This shaft carries the torque of a scanner's pan or tilt drive, 13.6 N m and 25 N m at peak, out of an oil-filled housing into the sea. From the outer face of a pair of 6004 bearings (20 mm bore, 24 mm long together): outward, a 20 mm lip seal runs from 3 to 10 mm, and a hub with a 20 mm socket, 16 mm deep, begins at 11 mm, with a 5 mm cross pin at half its depth and two M4 screws through its floor, 6 mm either side of the axis. Inward, the actuator's 12 mm D-shaped bore begins at 26 mm and is 16 mm deep; its flat starts 1 mm in, and the bore is glued to the shaft. The shaft goes in from the actuator's side. We need 40 a year.

The lip runs on this shaft in sea water, so it is 316, turned with journal and seal track on one axis.

The journal is 20.006 mm, a light press in the bearings. Outward of it the shaft is 19.98 mm, so that length slides through both inner rings without scratching the seal's track. A short taper leads into the journal. A 25 mm collar, 2 mm thick, stops the shaft against the inner bearing and fills the gap to the actuator.

The tang is 11.96 mm across and 14 mm long, with a flat 0.8 mm deep. It is the thinnest part: 25,000 / 339 = 74 MPa at peak if it were round, and about a quarter more, 94 MPa, at the flat. 316 yields in shear at about 120 MPa.

The flat alone would be crushed at peak: with a lever of 2 mm it bears 12,500 N on 38 mm², or 330 MPa, and 316 yields at about 205 MPa. So the glue carries the torque, at 25,000 / (420 x 6) = 10 MPa. It must be a high-strength retaining compound, rated 25 MPa on steel, with the activator that stainless steel needs.

The outer end fills the socket. A reamed 5 mm cross hole, 8 mm from the end, takes the torque without play. The two M4 threads only hold the hub on, and pass the pin with over 1 mm of steel between.

The part in FreeCAD (millimetres):

```python
"""Output shaft."""

import FreeCAD as App
import Part
from FreeCAD import Vector

X = Vector(1, 0, 0)
Z = Vector(0, 0, 1)

PITCH = {3: 0.5, 4: 0.7, 5: 0.8, 6: 1, 8: 1.25}
SHAFT_PRESS = 0.006
BEARINGS = {"608": (8, 22, 7), "6801": (12, 21, 5), "6002": (15, 32, 9), "6004": (20, 42, 12)}
FLAT_DEPTH = 0.8
NOSE_THICK = 10
OUTPUT_R = 9.99
OUTPUT_END = 27
OUTPUT_COLLAR = 2
CROSS_PIN_D = 5
OUTPUT_JOURNAL_R = (BEARINGS["6004"][0] + SHAFT_PRESS) / 2
NOSE_DEPTH = 2 * BEARINGS["6004"][2]
TANG_D, TANG_LENGTH, OUTPUT_BOLT_R = 12, 14, 6
SOCKET_DEPTH = OUTPUT_END - NOSE_THICK - 1
TANG_Z = NOSE_DEPTH + OUTPUT_COLLAR
TANG_R = TANG_D / 2 - 0.02
TANG_END = TANG_Z + TANG_LENGTH
OUTPUT_SECTION = [
    (0, -OUTPUT_END), (OUTPUT_R - 0.8, -OUTPUT_END), (OUTPUT_R, -OUTPUT_END + 0.8), (OUTPUT_R, -2),
    (OUTPUT_JOURNAL_R, 0), (OUTPUT_JOURNAL_R, NOSE_DEPTH), (12.5, NOSE_DEPTH), (12.5, TANG_Z),
    (TANG_R, TANG_Z), (TANG_R, TANG_END - 0.6), (TANG_R - 0.6, TANG_END), (0, TANG_END),
]


def turned(corners):
    points = [Vector(r, 0, z) for r, z in corners]
    face = Part.Face(Part.makePolygon(points + points[:1]))
    return face.revolve(Vector(0, 0, 0), Z, 360)


def flat(radius, depth, z0, z1):
    """A driving flat on the +x side of a shaft."""
    return Part.makeBox(depth + 1, 2 * radius, z1 - z0, Vector(radius - depth, -radius, z0))


def tapped(at, m, length):
    pitch = PITCH[m]
    d = round(m - pitch, 1)
    depth = length + 2.5 * pitch
    hole = turned([(0, 0), (m / 2, 0), (m / 2, length), (d / 2, length), (d / 2, depth), (0, depth + 0.3 * d)])
    return hole.translated(at)


output_holes = [tapped(Vector(0, y, -OUTPUT_END), 4, 12) for y in (-OUTPUT_BOLT_R, OUTPUT_BOLT_R)]
output_pin_hole = Part.makeCylinder(
    CROSS_PIN_D / 2, 2 * OUTPUT_R + 2, Vector(OUTPUT_R + 1, 0, SOCKET_DEPTH / 2 - OUTPUT_END), -X
)

shaft = turned(OUTPUT_SECTION)
shaft = shaft.cut(flat(TANG_D / 2, FLAT_DEPTH, TANG_Z + 1, TANG_END))
shaft = shaft.cut([*output_holes, output_pin_hole])

result = shaft
Part.show(result)
```
